The middle shaft of a lathe's nine-speed gearbox carries six fixed gears. Measure along it from the outer face of its left bearing.

- Two 6207 ball bearings (35 x 72 x 17 mm) lie at 0 to 17 mm and 449 to 466 mm. Gears and spacers fill the space between them.
- The gears have involute spline bores: module 1.25, 32 teeth, 25°, 38.75 mm inside the teeth. The spacers are bored 42.5 mm.
- The gears stand in the housing first; the shaft then goes in from the left.
- Closed caps leave at least 3 mm beyond each end.

It turns at up to 1,460 rpm in splashed oil. Torque is 154 N m in steady running and 314 N m while the clutch slips at a start. The smallest gear, 63 mm in pitch diameter and centred at 129 mm, then pushes sideways with 10.6 kN. We build 120 a year, for decades of use.

Bending decides this shaft. The 10.6 kN acts 120.5 mm from one bearing's centre and 328.5 mm from the other's, which gives 10.6 x 120.5 x 328.5/449 = 935 N m. On the spline's 36.75 mm root that force alone makes about 190 MPa; the torque adds 32 MPa of shear. I take 42CrMo4, turned and splined, with ground bearing seats.

One spline runs the whole 432 mm between the bearings. The shaft has to pass through every hub from the left, so a collar anywhere would stop it. The tips measure 42.4 mm and clear the spacers' 42.5 mm bores.

The spline's ends also serve as shoulders for the bearings, because its teeth reach well past the rings' rounded corners. Its root is larger than the 35 mm seats, so the hob runs out freely over them. The seats are 0.015 mm oversize for a press fit. At 466 mm long, the shaft ends flush with the bearings and stays clear of both caps. Chamfers of 1 mm lead it into the rings.

The model, in CadQuery:

```python
"""Lay shaft, along Z. The outer face of its left bearing lies at z = 8."""

from math import acos, cos, hypot, pi, radians, sin, tan
import cadquery as cq

BIG_SPLINE = (1.25, 32)
SPLINE_ANGLE, SPLINE_SHIFT, SPLINE_PLAY = 25, -0.05, 0.1
SEAT = 0.015


def polar(radius, angle):
    return radius * cos(angle), radius * sin(angle)


def splines(size, z0, z1):
    """The toothed length of a hobbed shaft."""
    module, count = size
    pitch, angle, deep = module * count / 2, radians(SPLINE_ANGLE), (1.25 - SPLINE_SHIFT) * module
    base, half = pitch * cos(angle), (module * (pi / 2 + 2 * SPLINE_SHIFT * tan(angle)) - SPLINE_PLAY) / (2 * pitch)
    root, foot, tip = pitch - deep, hypot(pitch - deep, deep / tan(angle)), pitch + (1 + SPLINE_SHIFT) * module
    side = [(r, half + tan(angle) - angle - tan(acos(base / r)) + acos(base / r)) for r in (foot, (foot + tip) / 2, tip)]
    (_, a_foot), (middle, a_middle), (_, a_tip) = side

    section = cq.Workplane("XY", origin=(0, 0, z0)).moveTo(*polar(foot, -a_foot))
    for k in range(count):
        phase = 2 * pi * k / count
        section = (
            section
            .threePointArc(polar(middle, phase - a_middle), polar(tip, phase - a_tip))
            .threePointArc(polar(tip, phase), polar(tip, phase + a_tip))
            .threePointArc(polar(middle, phase + a_middle), polar(foot, phase + a_foot))
            .threePointArc(polar(root, phase + pi / count), polar(foot, phase + 2 * pi / count - a_foot))
        )
    return section.close().extrude(z1 - z0)


SPEED_SPAN = (25, 457)
CAP_SPIGOT = 8

shaft = (
    cq.Workplane("XY", origin=(0, 0, CAP_SPIGOT))
    .circle((35 + SEAT) / 2)
    .extrude(SPEED_SPAN[1] + 17 - CAP_SPIGOT)
    .edges("%CIRCLE")
    .chamfer(1)
)

result = shaft.union(splines(BIG_SPLINE, *SPEED_SPAN))
```
